- Holds a hooded barcode scanner so that a fitter can aim it and then lock it.
- Datum: the hood's level tilt axis. The hood is 205 mm wide along this axis, reaches 20 mm in front of it and takes an M6 screw at each side.
- Square to the axis, the hood and the cage behind it sweep a radius of 105 mm when tilted.
- Below is a flat steel arm, its top face 122 mm under the axis, with an upright M8 thread in line with the hood's middle.
- Movement: turning about the M8 screw and tilting about the M6 screws, for setting only.
- Load: the scanner and its plastic hood, plus a fitter's hand.
- Indoor, in dust; 400 a year.

Two setting movements need two pivots, and a U of sheet gives both: a 9 mm hole in the base for turning, and a 6.6 mm hole in each side for tilting. Tightening the screws locks the aim, the M8 screw first and with the hood tilted face down. That leaves 91 mm over the screw's head; under an upright hood there is no room for a hex key, whose short leg is about 38 mm.

The U is 3 mm 5052 aluminium, laser-cut and bent twice at a 3 mm inner radius, then powder coated. This alloy bends without cracking, and the sides can flex slightly to clamp the hood.

Inside it is 205 mm wide, to fit the hood. The base's upper face lies 119 mm below the tilt axis, so the 105 mm sweep passes with 14 mm to spare over the base and 6 mm over the M8 screw's head. The sides are 100 mm deep, which steadies the hood, and end 25 mm above the axis. Each side also has three 5 mm holes on a 40 mm radius below the pivot.

The model, in CadQuery:

```python
"""Scanner cradle."""

import math
import cadquery as cq


def polar(r, angle, about=(0, 0)):
    return about[0] + r * math.cos(math.radians(angle)), about[1] + r * math.sin(math.radians(angle))


CLEAR = {3: 3.4, 4: 4.5, 5: 5.5, 6: 6.6, 8: 9, 10: 11, 12: 13.5}
HOOD = 205
CRADLE_DROP = 122
CRADLE_T = 3
CRADLE_D = 100
ORIGIN = [(0, 0)]


def trough(width, bottom, r):
    """Block from the bottom up to the cradle's top edge, its two lower long edges rounded."""
    return (
        cq.Workplane("XY", origin=(0, 0, bottom))
        .box(width, CRADLE_D, 25 - bottom, centered=(True, True, False))
        .edges("|Y and <Z")
        .fillet(r)
    )


# Sheet of thickness CRADLE_T, bent at an inner radius of CRADLE_T
cradle = trough(HOOD + 2 * CRADLE_T, -CRADLE_DROP, 2 * CRADLE_T).cut(
    trough(HOOD, CRADLE_T - CRADLE_DROP, CRADLE_T)
)

pivots = cq.Workplane("YZ").pushPoints(ORIGIN).circle(CLEAR[6] / 2).extrude(HOOD, both=True)
stops = (
    cq.Workplane("YZ")
    .pushPoints([polar(40, a) for a in (250, 270, 290)])
    .circle(5 / 2)
    .extrude(HOOD, both=True)
)
floor_hole = cq.Workplane("XY").circle(CLEAR[8] / 2).extrude(-HOOD)

result = cradle.cut(pivots).cut(stops).cut(floor_hole)
```
